One end of a bought linear axis stands on a table by its end block, and the block's underside has to be 4 mm above the tabletop. This part goes between them. The block's base is 43 × 50 mm, with two M4 threads at opposite corners, 16 mm from its middle along the short side and 12 mm along the long side. A wooden pad, 60 × 38 mm, stands with its short side against one of the block's 50 mm sides at the same height and must hang on this part too, by two wood screws 30 mm apart on the block's cross axis, centred in the pad. Seen from above with the pad on the right, the M4 threads are at the lower left and upper right. Nothing may stick out below and scratch the table. The whole axis with full bins weighs about 6 kg. One a year is needed.

The gap fixes the thickness, so the part is cut from 4 mm plywood, which is also kind to the tabletop. The laser cuts the outline, and the holes are drilled and countersunk afterwards.

A base of 49 × 50 mm lies under the block and reaches 3 mm past each of its 50 mm sides. A tongue 26 mm wide runs out under the pad and ends 4 mm short of its far edge. The pad overhangs it by 6 mm on each side, so the tongue stays out of sight.

All heads sink into the underside. The M4 heads need a 9 mm countersink, which is 2.25 mm deep and leaves 1.75 mm of wood to clamp. The 3 mm wood screws for the pad need 6 mm across. The weight only squeezes the plywood, over some 2000 mm² at the block, so 60 N gives about 0.03 MPa.

The model, in build123d:

```python
"""Idler shim."""

from build123d import *

DOWN = (0, 0, -1)
CLEAR = {3: 3.4, 4: 4.5, 5: 5.5, 6: 6.6, 8: 9}
WOOD_HEAD, SUNK_HEAD = {3: 6, 4: 8}, {4: 9, 5: 11.2}  # countersinks for wood screws and ISO 10642
PLY_T = 4
END_BLOCK = (43, 50, 80)
SHIM, SHIM_SCREWS = (49, 50), [(-16, -12), (16, 12)]
PAD, PAD_SCREWS = (60, 38, 16), (-15, 15)
PAD_X = (END_BLOCK[0] + PAD[0]) / 2


def facing(point, way, x_dir=None):
    """The place at a point whose z axis points that way."""
    return Plane(origin=point, x_dir=x_dir, z_dir=way).location


def holes(points, way, d, depth, sink=0, bore=None):
    """Drills into the face that looks that way; sink: a countersink's diameter; bore: a counterbore's diameter and depth."""
    with Locations(*[facing(p, way) for p in points]):
        if sink:
            CounterSinkHole(d / 2, sink / 2, depth, 90)
        elif bore:
            CounterBoreHole(d / 2, bore[0] / 2, bore[1], depth)
        else:
            Hole(d / 2, depth)


tongue = True

with BuildPart() as part:
    with BuildSketch():
        RectangleRounded(*SHIM, 1)
        if tongue:
            RectangleRounded(PAD_X + PAD[0] / 2 - 4, PAD[1] - 12, 1, align=(Align.MIN, Align.CENTER))
    extrude(amount=PLY_T)
    holes([(x, y, 0) for x, y in SHIM_SCREWS], DOWN, CLEAR[4], PLY_T, sink=SUNK_HEAD[4])
    if tongue:
        holes([(PAD_X + x, 0, 0) for x in PAD_SCREWS], DOWN, CLEAR[3], PLY_T, sink=WOOD_HEAD[3])

result = part.part
```
